An egg-shaped robot head is split into a back and a front shell, both 3 mm ABS. The back is fixed, and the front comes off for service. At the split the outside is an ellipse of 258 × 286 mm. The joint needs a piece inside that belongs to the back shell and guides the front one into line. It must also take an M3 screw at each end of the short axis, driven inward through an ear cap that clamps both shells; the screws lie in the plane of the split. Electronics fill the middle, up to 86 mm on either side of the centre. Someone may pull at an ear with 50 N. Make 200 a year.

What's needed is a closed ring in the plane of the split. Routed from 8 mm ABS sheet it comes out in one piece, and it can be solvent-welded to the back shell.

Half its thickness, 4 mm, is bonded in the back. The other half stands out, and the front shell slides over it, so the two edges meet flush all round. The outer ellipse is 0.18 mm smaller than the shells' inside, for the bond.

The ring is just under 10 mm wide. That keeps the thin shells in shape and leaves 116 mm from the centre to its inner edge on the short axis, well clear of the electronics.

At both ends of that axis a 4 mm hole runs through the ring from outside, in the middle of its thickness, with 2 mm of plastic on each side. It takes an M3 heat-set insert 6 mm long, which stands repeated opening better than a thread in the plastic.

The part in CadQuery (millimetres):

```python
"""Head rib. z = 0 is its back face, 4 mm behind the plane of the split; x runs along the short axis."""

import cadquery as cq

WALL = 3
BOND = 0.18
RIB_T = 8
HEAD_R = 129
HEAD_LONG = 143

rib = (
    cq.Workplane("XY")
    .ellipse(HEAD_R - WALL - BOND, HEAD_LONG - WALL - BOND)
    .ellipse(HEAD_R - WALL - 10, HEAD_LONG - WALL - 10)
    .extrude(RIB_T)
)

head_rib_holes = (
    cq.Workplane("YZ", origin=(0, 0, RIB_T / 2))
    .circle(4 / 2)
    .extrude(HEAD_R, both=True)
)

result = rib.cut(head_rib_holes)
```
